- Presses a pawl toward the ratchet in a fly reel and throws it back after each tooth, which makes the click.
- Datum: the shaft's axis and the housing floor; y points to the pawl.
- Two fixed pins at (±14, −16), 6.2 mm across, with 8 mm heads 2.1 mm above the floor.
- The pawl's post, at (0, 15.7), has a 12 mm head at the same height, which reaches over the pawl's back to y = 21.7.
- The pawl's back is flat at y = 18.4, from x = −5 to 3.6. Its corners rise up to 1.6 mm as it swings.
- Wanted: about 3 N on the pawl at rest.
- Keep clear of the ratchet, 17.6 mm across, and the housing wall at radius 27.4.
- It must come off by hand and work equally well turned over.
- Many thousands of clicks, wet and lightly greased.
- 300 a year; no press tools.

A long strip spreads the 1.6 mm lift over more metal, so it goes round three sides of the ratchet. It is 301 stainless, spring-hard, 0.76 × 1.9 mm, cut from sheet and formed over mandrels.

A leg lies along the pawl's back and runs on to x = 7, past the corner. A bow of 11 mm inside radius leads down to the first pin. The base wraps that pin by a quarter turn, crosses to the second and hooks 60° round it, with a 3 mm tail to pull it off by. At 1.9 mm high it fits under the heads.

The model shows the spring as it sits, not as it is formed. The bow was to be formed 10° tighter than drawn. That moves the leg 2.3 mm at the pawl, but the side and the base bend too, 1.04 mm per newton in all, so it gives only 2.3 / 1.04 = 2.2 N. Before the spring is made this must become 13°, which gives the 3 N. The side of the bow is then at 3 × 17.5 mm / 0.183 mm³ = 290 MPa. As the pawl swings this rises to an estimated 470 MPa, still to be tested. All bends are at least four thicknesses in radius.

The model, in OpenSCAD:

```openscad
// Click spring. A bow of strip round the ratchet: its leg presses on the pawl's back, and its base is sprung over both anchors, under their heads.

$fn = 96;

PAWL_AT = 15.7;
PAWL_R = 0.6;
PAWL_BACK = 2.1;
HEEL_IN = 3.6;
ANCHOR_X = 14;
ANCHOR_Y = -16;
ANCHOR_D = 6.2;
SPRING_T = 0.76;
SPRING_W = 1.9;
SPRING_BOW_R = 11;
SPRING_TIP = 7;
SPRING_HOOK = 60;
SPRING_TAIL = 3;
PAWL = [0, PAWL_AT];
HEEL = PAWL + [HEEL_IN, PAWL_BACK + PAWL_R];
ANCHORS = [for (x = [-ANCHOR_X, ANCHOR_X]) [x, ANCHOR_Y]];
BOW = [SPRING_BOW_R - ANCHOR_X - ANCHOR_D / 2, HEEL.y - SPRING_BOW_R];

near = ANCHORS[0];
far = ANCHORS[1];
hook_end = 270 + SPRING_HOOK;
anchor_in = ANCHOR_D / 2;
anchor_out = ANCHOR_D / 2 + SPRING_T;
bow_in = SPRING_BOW_R;
bow_out = SPRING_BOW_R + SPRING_T;

// The point at an angle on a circle, moved on along the tangent there.
function around(center, radius, angle, along = 0) =
    center + radius * [cos(angle), sin(angle)] + along * [-sin(angle), cos(angle)];

// The points of an arc, both ends included.
function arc(center, radius, start, end) =
    let (steps = ceil((end - start) * $fn / 360))
    [for (i = [0 : steps]) around(center, radius, start + (end - start) * i / steps)];

// One side of the strip, from the tip of the leg to the tail.
function side(bow_r, anchor_r) = concat(
    [[SPRING_TIP, BOW.y + bow_r]],
    arc(BOW, bow_r, 90, 180),
    arc(near, anchor_r, 180, 270),
    arc(far, anchor_r, 270, hook_end),
    [around(far, anchor_r, hook_end, SPRING_TAIL)]
);

function reverse(points) = [for (i = [len(points) - 1 : -1 : 0]) points[i]];

module click_spring() {
    linear_extrude(SPRING_W)
        polygon(concat(
            // the inner side, from the tip of the leg to the tail
            side(bow_in, anchor_in),
            // the outer side, back to the tip
            reverse(side(bow_out, anchor_out))
        ));
}

click_spring();
```
